A camera mast stands on the thin deck of a mobile robot. Under each of its two rows of screws the deck needs something firm to hold them. Datum: the middle of one row, on the deck's underside.

- Deck: 3 mm stainless steel 304, over a hull opening 328 mm wide. The opening's rim lies 2 mm below the deck. Screws at 178 mm to each side hold the deck down.
- Two M6 screws, at 32 mm to each side, come through from above and reach 9.5 mm below the deck. Nobody can hold a nut there once the deck is on.
- A jolt lifts one row with 450 N.
- Free height below: 20 mm, down to electronics. Under the rear row a lead crosses 12 mm below the deck.
- Gland nuts begin 17 mm in front of the row.
- Yearly need: 200.

The screws need threads that stay with the deck. Three millimetres of sheet gives M6 only three turns, so I weld a tapped bar under it: 8 mm thick, which gives eight. Stainless steel 304 matches the deck for welding. It is laser-cut, then tapped at ±32 mm.

The bar is 316 mm long. It spreads the pull nearly across the opening, and still drops in with 6 mm to spare at each end. At 25 mm wide it stays 4 mm or more from the gland nuts, and 12 mm of height remains above the electronics, or 4 mm above the lead.

Taken alone, without the deck's help, the bar bends at the threads with 225 × (178 − 32) / ((25 − 6) × 8² / 6) = 162 MPa, below the yield of about 200 MPa.

CAD program (build123d, mm):

```python
"""Deck bar."""

import math
from build123d import *

def grid(xs, ys):
    return [(x, y) for x in xs for y in ys]


def about(half, middle=0):
    return (middle - half, middle + half)


DECK_BAR, DECK_BAR_T = (25, 316), 8  # under the mast
MAST_SCREWS = grid((215, 352), (-32, 32))
CUT = Mode.SUBTRACT


def outline(*points):
    """A face through points. A third number rounds that corner, or chamfers it if negative."""
    corners, edges = [], []
    for k, point in enumerate(points):
        here, size = Vector(*point[:2]), point[2] if len(point) > 2 else 0
        back, on = ((Vector(*points[(k + step) % len(points)][:2]) - here).normalized() for step in (-1, 1))
        half = math.radians(back.get_angle(on)) / 2
        reach = size / math.tan(half) if size > 0 else -size
        corners.append((here + back * reach, here + (back + on).normalized() * (size / math.sin(half) - size) if size > 0 else None, here + on * reach))
    for (start, middle, end), following in zip(corners, corners[1:] + corners[:1]):
        if (end - start).length > 1e-6:
            edges.append(Edge.make_line(start, end) if middle is None else Edge.make_three_point_arc(start, middle, end))
        if (following[0] - end).length > 1e-6:
            edges.append(Edge.make_line(end, following[0]))
    face = Face(Wire(edges))
    return face if face.normal_at().Z > 0 else -face


def oblong(xs, ys, radius=0):
    return outline((xs[0], ys[0], radius), (xs[1], ys[0], radius), (xs[1], ys[1], radius), (xs[0], ys[1], radius))


def block(xs, ys, zs, radius=0, mode=Mode.ADD):
    extrude(Plane.XY.offset(zs[0]) * oblong(xs, ys, radius), zs[1] - zs[0], dir=(0, 0, 1), mode=mode)


def holes(d, spots, plane=Plane.XY, reach=40):
    """Holes square to a plane, to reach on both sides of it."""
    with Locations(*[plane.location * Pos(*spot) for spot in spots]):
        Cylinder(d / 2, 2 * reach, mode=CUT)


with BuildPart() as bar:
    block(about(DECK_BAR[0] / 2), about(DECK_BAR[1] / 2), (-DECK_BAR_T, 0), 3)
    holes(6, [(0, y) for _, y in MAST_SCREWS[:2]])

result = bar.part
```
